This part is the middle floor of a cleaning robot. It carries the battery bay above the fan. Positions are x from the centre plane, y forward and z up from the floor, in mm.

- Stands on four chassis bosses, tops at z 37, at (±72, -44) and (±72, 72); screws of 2.9 mm, driven from above.
- Battery bay stands at z 112, with 2.9 mm screws at (±118, 7) and (±118, 60). Its feet taper: their undersides lie 0.1 mm higher at the first pair and 0.4 mm at the second. It and what it carries weigh about 4 kg; allow 120 N in a knock.
- Wheel houses below, outboard of x 93, reach z 108 behind y = -5. Ahead of that they fall: over the gears to z 95 by y = 6, and over the tyres, beyond x 130, to z 98 by y = 16. Inboard of x 130 they end at y = -53.
- The fan's case below lies along y about x 0, z 75. It is up to 64 mm across, so its top reaches z 107 at the deck's front edge.
- Closes off the floor module behind y = -60, down to a chassis wall that ends at z 44. Some fan air must pass back.
- A contact block's tail, 30 x 14, passes forward from the floor module's side at x -28, z 92.
- A sensor, 12 x 8, looks up at (-44, -30).
- Next to lithium packs: flame class V0.
- 3,000 a year.

The deck has to be stiff, flame-retardant and full of fixing points, so it is one injection moulding in glass-filled PBT, V0 grade.

The plate is 3.5 mm thick with its top at z 112. Its underside, at 108.5, clears the wheel houses by 0.5 mm. That leaves no depth for an edge rim there, so the 6 mm rim runs only ahead of y = 16. At the front it breaks off for 72 mm over the fan's case, which stands 4.5 mm higher than the rim's lower edge. Ribs of the same depth run lengthwise inboard of the houses.

Four hollow posts reach down to the chassis bosses. Their wells, 8 mm across at the bottom, let the screw heads drop to a 2.5 mm floor, so short screws hold a deck 75 mm above its seats.

A rear wall hangs down to z 46. It has a window with 0.15 mm of glue room round the contact block, and twelve slots for fan air. One slide forms all these openings. The bay's screws bite 8.5 mm deep pilots in bosses under the plate.

The model, in build123d:

```python
"""Deck."""

import math
from functools import cache
from build123d import *

WALL = 2.5
FRAME_WALL = 3.5
DRAFT = 1.0
BOSS, PILOT, CLEAR = 6.2, 2.3, 3.3  # for 2.9 thread-forming screws
GRIP = 8.5  # depth of a pilot hole
SIDES = (1, -1)  # right, left


def rect(u0, u1, v0, v1, r=0):
    return [(u0, v0, r), (u1, v0, r), (u1, v1, r), (u0, v1, r)]


def around(at, wide, high, r=0):
    return rect(at[0] - wide / 2, at[0] + wide / 2, at[1] - high / 2, at[1] + high / 2, r)


def both(half):
    """A symmetric outline from the corners of its right half."""
    return [*half, *((-c[0], *c[1:]) for c in reversed(half))]


def pairs(*places):
    return [(s * u, *rest) for u, *rest in places for s in SIDES]


BULKHEAD_Y = 17
COLLAR_TOP = 44
DECK_SCREWS, DECK_SEAT = pairs((72, -44), (72, 72)), 37
AXLE = (-14, 50)
DECK_Z, DECK_REAR = 112, -60
BAY_SCREWS = pairs((118, 7), (118, 60))
SOCKET_AT, DECK_VENTS = (-28, 92), [(x, z) for x in (22, 40) for z in range(62, 95, 6)]
SOCKET_TAIL, SOCKET_ROOM = around(SOCKET_AT, 30, 14), 0.15  # the tail of a contact block, and the glue gap round it
BIN_EYE = (-44, -30)
REFLEX = (12, 8, 1)


def spot(axis, u, v, h):
    return Vector(*{"x": (h, u, v), "y": (u, h, v), "z": (u, v, h)}[axis])


def slope(degrees):
    return math.tan(math.radians(degrees))


def sketch(axis, corners, h, inset=0):
    """A closed outline through corners (u, v, radius), drawn in by inset."""
    flat, count = [Vector(*c[:2]) for c in corners], len(corners)
    hand = math.copysign(1, sum(flat[i - 1].cross(flat[i]).Z for i in range(count)))
    runs = []
    for i, corner in enumerate(corners):
        a, b = (flat[i] - flat[i - 1]).normalized(), (flat[(i + 1) % count] - flat[i]).normalized()
        point = flat[i] + Vector(0, 0, hand).cross(a + b) * (inset / (1 + a.dot(b)))
        turn = math.atan2(a.cross(b).Z, a.dot(b)) * hand
        if len(corner) > 2 and corner[2]:
            r = max(corner[2] - math.copysign(1, turn) * inset, 0.3)
            reach, sag = r * math.tan(abs(turn) / 2), r / math.cos(turn / 2) - r
            runs.append([point - a * reach, point + (b - a).normalized() * sag, point + b * reach])
        else:
            runs.append([point])
    runs, edges = [[spot(axis, p.X, p.Y, h) for p in run] for run in runs], []
    for run, following in zip(runs, runs[1:] + runs[:1]):
        if len(run) == 3:
            edges.append(Edge.make_three_point_arc(*run))
        if (following[0] - run[-1]).length > 1e-6:
            edges.append(Edge.make_line(run[-1], following[0]))
    return Wire(edges)


def stack(axis, corners, *levels):
    """A ruled loft through one outline at levels (height, inset)."""
    return Solid.make_loft([sketch(axis, corners, h, inset) for h, inset in levels], ruled=True)


def slab(axis, corners, h0, h1, inset=0):
    """A straight extrusion."""
    return Solid.extrude(Face(sketch(axis, corners, h0, inset)), spot(axis, 0, 0, h1 - h0))


def pad(axis, corners, h0, h1, inset=0, draft=DRAFT):
    """A drafted extrusion: full size at h0, narrower at h1."""
    return stack(axis, corners, (h0, inset), (h1, inset + abs(h1 - h0) * slope(draft)))


def block(x0, x1, y0, y1, z0, z1):
    return slab("z", rect(x0, x1, y0, y1), z0, z1)


def ring(axis, at, *profile):
    """A closed profile of (height, diameter) revolved about the axis through at."""
    points = [spot(axis, at[0] + d / 2, at[1], h) for h, d in profile]
    return Solid.revolve(Face(Wire.make_polygon(points)), 360, Axis(spot(axis, *at[:2], 0), spot(axis, 0, 0, 1)))


def rod(axis, at, *profile):
    """A solid of revolution through (height, diameter)."""
    return ring(axis, at, (profile[0][0], 0), *profile, (profile[-1][0], 0))


def hole(axis, at, h0, h1, d=CLEAR):
    return rod(axis, at, (h0, d), (h1, d))


def peg(axis, at, root, tip, d=BOSS, draft=0.6):
    """A drafted round, d across at its tip: a boss, or the steel of a well."""
    return rod(axis, at, (root, d + 2 * abs(tip - root) * slope(draft)), (tip, d))


def pilot(axis, at, mouth, way, depth=GRIP, d=PILOT):
    """A screw's pilot hole with its lead-in, from mouth toward way; a deep one tapers."""
    taper = depth * slope(0.6) * (depth > GRIP)
    return rod(axis, at, (mouth - way * 0.2, d + 1), (mouth + way * 0.3, d + taper), (mouth + way * depth, d - taper))


def cut(shapes):
    add(shapes, mode=Mode.SUBTRACT)


@cache
def make_deck():
    plan, under = both([(141, DECK_REAR, 6), (141, 70, 10), (112, 88, 4)]), DECK_Z - FRAME_WALL
    gaps = [block(-36, 36, 80, 95, 90, under), block(-150, 150, -70, AXLE[0] + 30, 90, under)]  # for the fan and the wheel houses
    with BuildPart() as deck:
        add(pad("z", plan, under, DECK_Z))
        add(pad("z", plan, under, under - 6, draft=0.6).cut(pad("z", plan, under - 7, under, 2.6, draft=0.6), *gaps))
        add(pad("z", rect(-96, 96, DECK_REAR + 0.2, DECK_REAR + 3.6), under + 1, COLLAR_TOP + 2, draft=0.6))
        add([pad("z", around((x, 14), 2.2, 144), under + 1, under - 6) for x in (-90, -56, 56, 90)] + [pad("z", around((0, DECK_SCREWS[0][1]), 180, 2.2), under + 1, under - 6)])
        add([peg("z", at, under + 1, DECK_SEAT, 13) for at in DECK_SCREWS] + [peg("z", at, DECK_Z + foot_rise(at[1]) - 0.02, under - 6.5) for at in BAY_SCREWS])
        cut([peg("z", at, DECK_Z + 1, DECK_SEAT + WALL, 8) for at in DECK_SCREWS] + [hole("z", at, 30, 45) for at in DECK_SCREWS] + [pilot("z", at, DECK_Z + 0.3, -1) for at in BAY_SCREWS])
        cut([slab("y", SOCKET_TAIL, DECK_REAR - 1, DECK_REAR + 5, -SOCKET_ROOM), *(slab("y", around(at, 12, 2.4, 1), DECK_REAR - 1, DECK_REAR + 5) for at in DECK_VENTS)])
        cut(pad("z", around(BIN_EYE, *REFLEX), under - 1, DECK_Z + 1, -0.1, draft=-1))
    return deck.part


def foot_rise(y):
    """How far the draft lifts the underside of the bay's feet off the deck."""
    return max(BULKHEAD_Y - y, y - BULKHEAD_Y - WALL) * slope(0.6)


result = make_deck()
```
